Four upright 12 mm stainless rods surround the middle of an underwater robot, each 108 mm from a common axis: left, right, rear and front. They need tying together near the top.

Three rods are permanent. The front one carries a 250 mm wide guard lower down and is pulled out downward for service. It hangs on one bolt at its top, so your part must stop it swivelling. It has a flat for that, 1 mm deep, on the side that faces the axis.

The neck joint is lowered through the middle from above. Its hose tails stand out 65 mm to the rear of the axis, and on its way down the whole joint sits 25.5 mm further back than its final place.

Sea water, no load beyond knocks on the guard. Two a year.

The neck joint sets the hole. Its tails reach 65 + 25.5 = 90.5 mm from the axis on the way down, so a ring with a 198 mm bore, 99 mm in radius, lets it past. The outside is 236 mm, which leaves a 19 mm band for the rod holes.

It is laser-cut from 4 mm 316 and welded to the three permanent rods. Their holes are 12.3 mm, so the rods pass through it freely.

The front hole has the same size but is cut with a flat on its inner side, 0.15 mm clear of the rod's own flat. The rod slides out downward and can turn only a few degrees, until its bolt clamps it. The laser makes this at no extra cost, and no second screw is needed.

Four curved slots, 7 mm wide, lie between the rods and leave at least 5.5 mm of band on either side.

CAD program (CadQuery, mm):

```python
"""Cage ring."""

import math
import cadquery as cq

CAGE_R = 118
ROD_R = 108
ROD_D = 12
CAGE_SHEET = 4
RING_BORE = 198
RING_SLOTS = (7, 15, 35)
ROD_PLAY = 0.3
ROD_FLAT = 1


def polar(r, angle):
    return r * math.cos(math.radians(angle)), r * math.sin(math.radians(angle))


def circle_of(pcd, count, start=0):
    return [polar(pcd / 2, start + 360 * k / count) for k in range(count)]


RODS = circle_of(2 * ROD_R, 4)  # right, rear, left, front


def make_cage_ring():
    """Welded to three rods. The front rod only stands in its hole, whose flat keeps the belly guard square."""
    wide, start, long = RING_SLOTS
    ring = (
        cq.Workplane("XY")
        .circle(CAGE_R)
        .circle(RING_BORE / 2)
        .pushPoints(RODS)
        .circle((ROD_D + ROD_PLAY) / 2)
        .extrude(CAGE_SHEET)
    )
    flat = (
        cq.Workplane("XY")
        .box(ROD_D, 2 * ROD_FLAT, CAGE_SHEET, centered=(True, False, False))
        .translate((0, (ROD_D + ROD_PLAY) / 2 - ROD_FLAT - ROD_R, 0))
    )
    ring = ring.union(flat)
    outer, inner = ROD_R + wide / 2, ROD_R - wide / 2
    for angle in (start, 180 - start - long, 180 + start, 360 - start - long):
        slot = (
            cq.Workplane("XY")
            .moveTo(*polar(outer, angle))
            .threePointArc(polar(outer, angle + long / 2), polar(outer, angle + long))
            .tangentArcPoint(polar(inner, angle + long), relative=False)
            .threePointArc(polar(inner, angle + long / 2), polar(inner, angle))
            .tangentArcPoint(polar(outer, angle), relative=False)
            .close()
            .extrude(CAGE_SHEET)
        )
        ring = ring.cut(slot)
    return ring


result = make_cage_ring()
```
